- Holds the main rocker switch of a small robot on its deck, facing sideways, where a finger can reach it between two decks.
- The switch snaps into a panel opening of 19.4 × 13.2 mm, long side level. Its bezel is 21 × 15 mm, and its tags reach 17.1 mm behind the panel's face.
- Two wires leave the tags to the rear.
- The deck offers two tapped M2.5 holes, 18 mm either side of the box's centre, in a line parallel to the panel.
- Clear height between the decks: 46 mm.
- A finger may press with 20 N.
- Indoor use; 20 a year.

Nylon powder printing gives a five-sided box with lugs in one piece and needs no tool. The box is 22 mm deep, 26 mm wide and 24 mm high, with 1.8 mm walls. Its front leaves at least 2.5 mm round the switch's bezel.

The back is open. The tags end 4.9 mm inside it, and the wires go straight out without a hole to thread.

Two lugs, 2.5 mm thick and 10 mm wide, carry the screws in 3 mm holes. A 20 N press acts 12 mm above the deck and tips the box about its rear edge, 11 mm behind the screws. That puts 20 × 12 / 11 = 22 N on the pair, or 11 N a screw.

The part in FreeCAD (millimetres):

```python
"""Switch box."""

import FreeCAD as App
import Part
from FreeCAD import Vector

SWITCH_BOX = (22, 26, 24)
SWITCH_WALL = 1.8
SWITCH_LUG_Y, SWITCH_LUG_T, SWITCH_HOLE_D = 18, 2.5, 3
ROCKER_HOLE = (19.4, 13.2)  # KCD1 rocker switch


def hood(size, thick, lug_y, lug_hole):
    """A box on two lugs, open at the back; its +x wall is the panel."""
    long, wide, high = size
    body = Part.makeBox(long, wide, high, Vector(-long / 2, -wide / 2, 0))
    uprights = [e for e in body.Edges if e.BoundBox.ZLength > high / 2]
    body = body.makeFillet(1.5, uprights)

    r = 10 / 2
    outline = Part.Wire([
        Part.LineSegment(Vector(r, -lug_y, 0), Vector(r, lug_y, 0)).toShape(),
        Part.Arc(Vector(r, lug_y, 0), Vector(0, lug_y + r, 0), Vector(-r, lug_y, 0)).toShape(),
        Part.LineSegment(Vector(-r, lug_y, 0), Vector(-r, -lug_y, 0)).toShape(),
        Part.Arc(Vector(-r, -lug_y, 0), Vector(0, -lug_y - r, 0), Vector(r, -lug_y, 0)).toShape(),
    ])
    lugs = Part.Face(outline).extrude(Vector(0, 0, SWITCH_LUG_T))
    body = body.fuse(lugs).removeSplitter()

    body = body.cut(Part.makeBox(long, wide - 2 * thick, high - 2 * thick,
                                 Vector(-long / 2 - thick, -wide / 2 + thick, thick)))
    for y in (-lug_y, lug_y):
        body = body.cut(Part.makeCylinder(lug_hole / 2, SWITCH_LUG_T + 2, Vector(0, y, -1)))
    return body


part = hood(SWITCH_BOX, SWITCH_WALL, SWITCH_LUG_Y, SWITCH_HOLE_D)
rocker = Part.makeBox(3 * SWITCH_WALL, ROCKER_HOLE[0], ROCKER_HOLE[1],
                      Vector(SWITCH_BOX[0] / 2 - 1.5 * SWITCH_WALL,
                             -ROCKER_HOLE[0] / 2,
                             SWITCH_BOX[2] / 2 - ROCKER_HOLE[1] / 2))

result = part.cut(rocker).removeSplitter()
Part.show(result)
```
